- Measures the torque between a joint's gear and the next link, undisturbed by the link's weight. 1000 a year.
- Datum: the joint's output face, z = 0, z pointing inward.
- Main bearing's inner ring: face at z = 6, bore Ø85, 12 M5 threads on Ø96, one 5 mm pin on that circle.
- Gear output: face at z = 17, Ø55, with a Ø26 pilot, eight M8 threads on Ø40 and two 5 mm pins on Ø47.
- Next link: a mouth of Ø146, stepping to Ø145, 16 deep, with its face at z = -1; 20 radial M4 screws 5.75 in, and a slot for a 4 mm dowel. The seam must be sealed.
- Lip seals run on Ø146 beside the output face and on Ø55 inside the bearing's bore.
- A cable passage of Ø19 runs through the middle. Its outer end takes a flanged plastic bush, Ø21 outside and 8 long.
- Peak torque 346 N m, with as much tilt from the link.
- Strain gauges are bonded to the outer face. Their lead is tied to a post, which needs an M3 thread in that face on Ø96.

The weight must bypass the measurement. So the rim and the ring screwed to the bearing are one stiff piece, and only the hub is tied to the gear. Eight spokes join hub and ring.

Each spoke is 5 mm wide, 11.5 mm deep and 13 mm long. At 346 N m it carries 346 / (8 x 0.0345) = 1250 N. That gives about 33 MPa of shear at mid-length, where bending is near zero and the gauges sit, and about 180 MPa of bending at the root. Hardened 420 stainless steel takes this elastically and also suits the two seals. Corners between the spokes have 2.25 mm radii.

The blank is turned, then the windows are milled and the rim drilled and tapped. After hardening, the pilots and seal tracks are ground. The rim is 6 mm thick under the M4 threads. Behind them it steps down by 0.5 mm on the radius, so its O-ring passes the link's screw holes untouched. The M4 threads and the dowel's hole go right through the rim ahead of the O-ring, so the screws need thread locker and the dowel is bonded in, to seal them too.

The part in CadQuery (millimetres):

```python
"""Torque sensor 32."""

from math import cos, radians, sin, tan
import cadquery as cq

WIDE_PLAY = 0.06
SNUG = 0.005  # off the radius of the pilots that centre a gear or an encoder; each is finished to its gauged mate
TIGHT = 0.01  # on the radius of a press seat
LEAD = 0.5
CLEAR = {5: 5.5, 8: 9}
GAP = 1  # between two links that turn on each other
BAND_W = 13
BEAD_W = 1.5
SPIGOT = 16
STEP_AT, STEP = 10, 0.5  # behind the screws the spigot steps down, so that its O-ring passes their holes untouched
SEAM_SCREW_AT = (BAND_W - BEAD_W) / 2
PEG_D = 4
PEG_AT = 4
GROOVE_AT = 13.2
GROOVE_W = 2
GROOVE_DEPTH = 1.15
WEB_Z, RIM_Z, BEARING_Z, SPOKE_Z, CUP_Z = -2, 5, 6, 9.5, 17  # the sensor's outer face, and where its rim, its ring, its spokes and its hub end
PILOT = 3
SPOKES = 8
WINDOW_R = 2.25
BUSH_L = 8

# Round sizes are radii.
rim = 73  # the sensor's spigot
spoke = 5
bearing = 42.5  # bore of the main bearing
race = 57
tube = 11
bore = 9.5
count = 12  # screws in each ring
screw = 5
seam_screw = 4
seam_count = 20
sensor_wall = 6
sensor_ring = 48
cup_ring = (20, 8)  # radius, thread
boss = 27.5  # of the flexspline, and the sensor's hub
pin = 5  # across the dowels that share the torque with each ring of screws

land = rim - STEP
centre = tube + 2


def polar(radius, angle):
    return radius * cos(radians(angle)), radius * sin(radians(angle))


def turned(points):
    """A round piece, from (radius, z) corners."""
    return cq.Workplane("XZ").polyline(points).close().revolve(360, (0, 0, 0), (0, 1, 0))


# Its ring is screwed to the main bearing, which so takes the next link's weight and tilt;
# only the gear's torque comes through hub and spokes.
rim_r, land_r = rim - WIDE_PLAY, land - WIDE_PLAY
room, pilot, floor = rim - sensor_wall, bearing - SNUG, CUP_Z - 2 * PILOT - 0.5
outer = [
    (land_r - LEAD, -GAP - SPIGOT),
    (land_r, -GAP - SPIGOT + LEAD),
    (land_r, -GAP - STEP_AT - STEP),
    (rim_r, -GAP - STEP_AT),
    (rim_r, RIM_Z - 1),
    (rim_r - LEAD, RIM_Z),
    (race - 1, RIM_Z),
    (race - 1, BEARING_Z),
    (pilot, BEARING_Z),
    (pilot, SPOKE_Z - LEAD),
    (pilot - LEAD, SPOKE_Z),
    (boss, SPOKE_Z),
    (boss, CUP_Z - 1),
    (boss - LEAD, CUP_Z),
]
inner = [
    (room, -GAP - SPIGOT),
    (room, WEB_Z),
    (bore + 1 + LEAD, WEB_Z),
    (bore + 1, WEB_Z + LEAD),
    (bore + 1, WEB_Z + BUSH_L),
    (bore, WEB_Z + BUSH_L + 1),
    (bore, floor),
    (centre, floor),
    (centre, CUP_Z - LEAD),
    (centre + LEAD, CUP_Z),
]
part = turned(outer + inner[::-1])

# Windows between the spokes
windows = cq.Sketch().circle(bearing - 1.5).circle(boss + 0.5, mode="s")
for k in range(SPOKES // 2):
    windows = windows.rect(2 * rim, spoke, angle=360 / SPOKES * k, mode="s")
windows = windows.vertices().fillet(WINDOW_R)
part = part.cut(
    cq.Workplane("XY", origin=(0, 0, WEB_Z)).placeSketch(windows).extrude(SPOKE_Z - WEB_Z)
)

# The O-ring's groove in the spigot
groove_top = -GAP - GROOVE_AT + GROOVE_W / 2
groove_end = groove_top - GROOVE_W
part = part.cut(
    turned([
        (land - GROOVE_DEPTH, groove_end),
        (rim, groove_end),
        (rim, groove_top),
        (land - GROOVE_DEPTH, groove_top),
    ])
)

# Holes through the ring and the hub: screws, post, ring pin
thick = BEARING_Z - WEB_Z
pin_d = pin + 3 * TIGHT
web = cq.Workplane("XY", origin=(0, 0, WEB_Z))
part = (
    part
    .cut(web.polarArray(sensor_ring, 180 / count, 360, count).circle(CLEAR[screw] / 2).extrude(thick))
    .cut(web.polarArray(cup_ring[0], 22.5, 360, 8).circle(CLEAR[cup_ring[1]] / 2).extrude(CUP_Z - WEB_Z))
    .cut(web.pushPoints([(0, -sensor_ring)]).circle(3 / 2).extrude(thick))
    .cut(web.pushPoints([polar(sensor_ring, 360 / count)]).circle(pin_d / 2).extrude(thick))
)

# Blind reamed holes of the hub pins
pin_depth = 5
drill_r = (pin - 0.1) / 2
hub_pin = turned([
    (0, CUP_Z),
    (pin_d / 2, CUP_Z),
    (pin_d / 2, CUP_Z - pin_depth),
    (drill_r, CUP_Z - pin_depth),
    (drill_r, CUP_Z - pin_depth - 1),
    (0, CUP_Z - pin_depth - 1 - drill_r * tan(radians(20))),
])
hub_pin_at = boss - pin / 2 - 1.5
for x in (hub_pin_at, -hub_pin_at):
    part = part.cut(hub_pin.translate((x, 0, 0)))

# Tapped holes and the dowel's hole in the spigot
deep = sensor_wall + 0.5
seam_hole = (
    cq.Workplane("YZ", origin=(rim - deep, 0, -GAP - SEAM_SCREW_AT))
    .circle(seam_screw / 2)
    .extrude(deep)
)
for k in range(seam_count):
    part = part.cut(seam_hole.rotate((0, 0, 0), (0, 0, 1), (k + 0.5) * 360 / seam_count))
part = part.cut(
    cq.Workplane("YZ", origin=(rim - deep, 0, -GAP - PEG_AT))
    .circle((PEG_D + 3 * TIGHT) / 2)
    .extrude(deep)
)

result = part
```
